Under a boat's clear dome hangs a camera drum, 168 mm across, which pans ±170° from straight ahead. It needs a support from the floor. Measured from the dome's middle and the roof, the pan axis is 28 mm forward, the floor at 5.7, and the drum fills 16 to 209. Its motor, 56 mm across, has its back at 224 with four M3 holes at 18 mm radius; motor and drum arrive as one unit. A slip ring with two M3 screws 35 mm apart stands above it at 230, reaching down through the axis. Screws come up through the floor 69 and 92 mm aft, 32 mm to each side, M4. Five 2.5 mm leads must climb from the floor: two to the motor, and three over the top to the slip ring. The dome's inside is a half ball of 122 mm radius centred at 166, on an upright wall; round the floor stands a ring 18 mm high and 231 mm across inside. The hung mass is about 1.2 kg, at up to 3 g. Build 24 a year.

The camera never looks dead astern, so a single column stands there and an arm reaches forward over the drum. The column still gets into the picture near the ends of the pan. Its front edges stand 89 mm aft of the pan axis and 24 mm to each side, and the lens sits 14 mm to port of that axis: from about 156° to port the column covers the middle of the view, and at the starboard end a part of it. To see there, the boat must turn. I sinter it from PA12 in one piece: duct, hollow arm and foot would otherwise be several parts.

Stiffness decides. At 1 g the load bends the column with 1.2 N·m; its section of 27,000 mm⁴ turns 0.005 rad over 206 mm. With the arm's own bend, the drum's lower rim swings an estimated 1.1 mm aft. The gap there is 7 mm, so it should clear at 3 g.

- **Column:** 48 x 24 mm, with a duct 8 mm deep in its front for the leads and an 11 mm hole at the top.
- **Arm:** a 6 mm plate on two 5 mm webs, 12 mm deep, tied by a 2.5 mm floor. The webs run round the motor in a 58 mm seat that is open in front, so that motor and drum slide in together.
- **Foot:** 80 mm wide and 10 mm high, with four holes for M4 inserts.

CAD program (build123d, mm):

```python
"""Portal. A column dead astern, and a boxed arm that the drum hangs from. The leads climb a duct in its front."""

from math import cos, radians, sin
from build123d import *

UP = (Align.CENTER, Align.CENTER, Align.MIN)
SIDES = (-1, 1)  # port, starboard
CLEAR = {3: 3.4, 4: 4.5, 5: 5.5, 6: 6.6, 8: 9, 10: 11}  # ISO 273, medium
DOME_FLOOR = 4
GASKET = (262, 216, 2)
GASKET_SQUEEZE = 0.3
DRUM_X = -28
DRUM_NECK = 80
PORTAL_X, PORTAL_HALF, PORTAL_TOP, PORTAL_PLATE = (61, 85), 24, 230, 6  # the dark column behind the drum, and its arm
PORTAL_WEB, PORTAL_DUCT, PORTAL_FOOT = (5, 12), 8, (39, 40, 10)  # thickness and depth of the arm's two webs; depth of the leads' duct
PORTAL_SEAT, PORTAL_FLOOR = 58, 2.5  # the webs' bore round the pan joint, and the floor that ties them
PORTAL_SCREW_X, PORTAL_SCREW_Y, PORTAL_HOLE, LEAD_LANES = (69, 92), 32, 11, (15, 11, -10, -13, -16)
JOINT_SCREW_R = 18
JOINT_BORE = 6
SLIP_SCREW_X = 17.5
INSERTS = {3: 4, 4: 6}  # lengths of the heat-set inserts
FLIP = Rot(180, 0, 0)


def rod(d, z0, z1, mode=Mode.ADD):
    """A cylinder along z, at each of the current places."""
    with Locations((0, 0, min(z0, z1))):
        Cylinder(d / 2, abs(z1 - z0), align=UP, mode=mode)


def slab(x, y, z, mode=Mode.ADD):
    """A block between two limits on each axis."""
    with Locations((min(x), min(y), min(z))):
        Box(abs(x[1] - x[0]), abs(y[1] - y[0]), abs(z[1] - z[0]), align=Align.MIN, mode=mode)


def drill(places, d, deep, over=1):
    """Holes that go in against each place's z."""
    with Locations(*places):
        rod(d, over, -deep, Mode.SUBTRACT)


def outline(points, plane=Plane.XY):
    """A sketch through corners (x, y); (x, y, r) is a rounded one."""
    with BuildSketch(plane) as sketch:
        area = sum(a[0] * b[1] - a[1] * b[0] for a, b in zip(points, [*points[1:], points[0]]))
        Polygon(*[p[:2] for p in points][::1 if area > 0 else -1], align=None)
        for x, y, r in (p for p in points if len(p) > 2):
            fillet(sketch.vertices().sort_by_distance((x, y))[0], r)
    return sketch.sketch


def at(points, z=0):
    """Upright places at points (x, y)."""
    return [Pos(p[0], p[1], z) for p in points]


def around(count, r, start=0):
    """Points (x, y) on a circle."""
    return [(r * cos(radians(start + k * 360 / count)), r * sin(radians(start + k * 360 / count))) for k in range(count)]


def lifted(places, by):
    """The same places, moved along their z."""
    return [p * Pos(0, 0, by) for p in places]


def behind(places, by):
    """Places on the far face of a wall, looking the other way."""
    return [p * FLIP for p in lifted(places, -by)]


def within(frames, places):
    """Each of the places in each of the frames."""
    return [frame * place for frame in frames for place in places]


DOME_BASE_Z = GASKET[2] - GASKET_SQUEEZE
DOME_FLOOR_Z = DOME_BASE_Z + DOME_FLOOR
PORTAL_FEET = [(x, side * PORTAL_SCREW_Y) for side in SIDES for x in PORTAL_SCREW_X]
PAN = Pos(DRUM_X, 0, PORTAL_TOP - PORTAL_PLATE) * FLIP  # the pan motor's frame: its origin is the middle of the motor's back, and its z looks down
JOINT_SCREWS = behind(at(around(4, JOINT_SCREW_R, 45)), 0)
SLIP_AT, SLIP_SCREWS = Pos(DRUM_X, 0, PORTAL_TOP), at([(side * SLIP_SCREW_X, 0) for side in SIDES])
DUCT_X = PORTAL_X[0] + PORTAL_DUCT / 2

(fore, aft), (web, deep), under = PORTAL_X, PORTAL_WEB, PORTAL_TOP - PORTAL_PLATE
long, wide, high = PORTAL_FOOT
low, between = under - deep, (web - PORTAL_HALF, PORTAL_HALF - web)
side = [(aft, DOME_FLOOR_Z), (aft, PORTAL_TOP, PORTAL_PLATE), (DRUM_X, PORTAL_TOP), (DRUM_X, low), (fore, low, deep), (fore, DOME_FLOOR_Z)]
with BuildPart() as portal:
    slab((fore, fore + long), (-wide, wide), (DOME_FLOOR_Z, DOME_FLOOR_Z + high))
    fillet(portal.edges().filter_by(Axis.Z), web)
    extrude(outline(side, Plane.XZ), PORTAL_HALF, both=True)
    with Locations((DRUM_X, 0)):
        rod(PORTAL_SEAT + 2 * web, low, PORTAL_TOP)
        rod(PORTAL_SEAT, low, under, Mode.SUBTRACT)
        slab((-PORTAL_SEAT, 0), (-PORTAL_SEAT, PORTAL_SEAT), (low, under), Mode.SUBTRACT)
    slab((DRUM_X, fore + PORTAL_DUCT), between, (0, under), Mode.SUBTRACT)
    slab((DRUM_X + DRUM_NECK / 2 + PORTAL_FLOOR, fore), between, (low, low + PORTAL_FLOOR))
    drill(lifted(within([PAN], JOINT_SCREWS), PORTAL_PLATE), CLEAR[3], PORTAL_PLATE)
    drill([SLIP_AT], JOINT_BORE + 3, PORTAL_PLATE)
    drill([Pos(DUCT_X - 2, LEAD_LANES[3], PORTAL_TOP)], PORTAL_HOLE, PORTAL_PLATE)
    drill(within([SLIP_AT], SLIP_SCREWS), 4, PORTAL_PLATE)
    drill(behind(at(PORTAL_FEET, DOME_FLOOR_Z), 0), 5, INSERTS[4] + 2)

result = portal.part
```
